This is the wiping pad of a floor robot, pressed on the floor behind its wheels. Measure from the robot's centre on the wheel axle, and from the floor.

A plastic holder presses on it from 3.5 mm above the floor. The holder's edge is an arc of 142 mm radius, cut off at 122 mm to each side. From 68 mm behind the axle forward, its seat curves up by 25° on a radius of about 10.5 mm, runs straight for 5.7 mm and ends at a heel whose underside is 3.5 mm up. Two patches of hook tape, 50 × 20 mm, sit 70 mm to each side and 86 mm back. Water drips in 22 mm to each side, 128 mm back.

The robot crosses strips and carpet edges, and the pad mustn't catch or roll up. Users pull it off and wash it. The robot's body ends at a radius of 160 mm. Yearly: 100,000.

The front edge is where a pad catches, so I turn it up. The pad leaves the floor 68 mm behind the axle, bends by 25° and ends after a straight 5.5 mm. No floor squeezes this edge into the holder's seat, so at the full 4 mm it would hang down to 3.2 mm above the floor, 0.3 mm below the holder's heel, where a strip could catch it. The bend and the straight are therefore only 3.5 mm thick, with the half millimetre taken off the back. The lower edge stays at 3.6 mm, just higher than the heel, and a strip meets the heel first.

The material is a felt of microfibre pile, 4 mm thick. Under a seat at 3.5 mm it is squeezed by half a millimetre, which keeps it on the floor. It soaks up the drips and spreads them sideways. Its looped back grips the hook tape, so it peels off for washing and needs no sewn fittings.

The outline follows the holder with 2 mm to spare, a radius of 144 mm and 248 mm across, so that a pad put on slightly askew still covers the holder's edge. It is cut flat on a steel-rule die, and the front edge is then pressed up hot over a form, which also presses it to those 3.5 mm. At 3.65 mm it would hang level with the heel, so 3.6 mm is the most it may measure.

The model, in build123d:

```python
"""Mop cloth."""

import math
from functools import cache
from build123d import *

DRAFT = 0.6
COVER_Z = 9
MOP_Z = 3.5  # the holder's seat above the floor
MOP_R = 142
MOP_HALF = 122
MOP_Y = 68
CLOTH_T = 4
CLOTH_EDGE = 2
CLOTH_BEND = 10
CLOTH_FLAP = 5.5
SKI = 25


def polar(r, angle, about=(0, 0)):
    return about[0] + r * math.cos(math.radians(angle)), about[1] + r * math.sin(math.radians(angle))


def rect(x0, x1, y0, y1, r=0):
    with BuildSketch() as s:
        with Locations(((x0 + x1) / 2, (y0 + y1) / 2)):
            RectangleRounded(abs(x1 - x0), abs(y1 - y0), r) if r else Rectangle(abs(x1 - x0), abs(y1 - y0))
    return s.sketch


def discs(places, d):
    with BuildSketch() as s:
        with Locations(*[tuple(p) for p in places]):
            Circle(d / 2)
    return s.sketch


def disc(d, x=0, y=0):
    return discs([(x, y)], d)


def poly(*points):
    """A face through (x, y) corners; a corner given as [x, y] is the middle of an arc between its neighbours."""
    with BuildSketch() as s:
        with BuildLine():
            for k, p in enumerate(points):
                q = points[(k + 1) % len(points)]
                if isinstance(q, list):
                    ThreePointArc(p, tuple(q), points[(k + 2) % len(points)])
                elif not isinstance(p, list):
                    Line(p, q)
        make_face()
    face = s.sketch.face()
    return Sketch([face if face.normal_at().Z > 0 else -face])


def drafted(outline, z0, z1, draft=DRAFT, at=Plane.XY):
    """Solids of an outline from z0 to z1 on a plane, which narrow toward z1 by the draft."""
    way, solids = Vector(0, 0, 1 if z1 > z0 else -1), []
    for face in outline.faces():
        solid = Solid.extrude(face.moved(Location((0, 0, z0))), way * abs(z1 - z0))
        if draft:
            solid = solid.draft([f for f in solid.faces() if abs(f.normal_at().Z) < 0.5], Plane((0, 0, z0), z_dir=way), draft)
        solids.append(solid.moved(at.location))
    return solids


def pad(outline, z0, z1, draft=DRAFT, at=Plane.XY):
    add(drafted(outline, z0, z1, draft, at))


def mop_outline(front, grow=0):
    return disc(2 * (MOP_R + grow)) & rect(-MOP_HALF - grow, MOP_HALF + grow, front, 200)


def mop_face(depth, flap=CLOTH_FLAP):
    """A line through the cloth at a depth under its back, from where it leaves the floor to its front edge."""
    centre, r = (MOP_Y, CLOTH_T + CLOTH_BEND), CLOTH_BEND + depth
    knee = polar(r, -90 - SKI, centre)
    return polar(r, -90, centre), list(polar(r, -90 - SKI / 2, centre)), knee, polar(flap, 180 - SKI, knee)


@cache
def make_mop_cloth():
    """The holder presses its pile on the floor; its front edge is turned up behind the holder's heel, and thinned at the back to fit the seat."""
    with BuildPart() as p:
        pad(poly(*mop_face(CLOTH_T), *mop_face(CLOTH_T - MOP_Z)[::-1], (MOP_Y, CLOTH_T), (200, CLOTH_T), (200, 0)), -200, 200, 0, Plane.YZ)
        add(drafted(mop_outline(0, CLOTH_EDGE), 0, COVER_Z, 0), mode=Mode.INTERSECT)
    return p.part


result = make_mop_cloth()
```
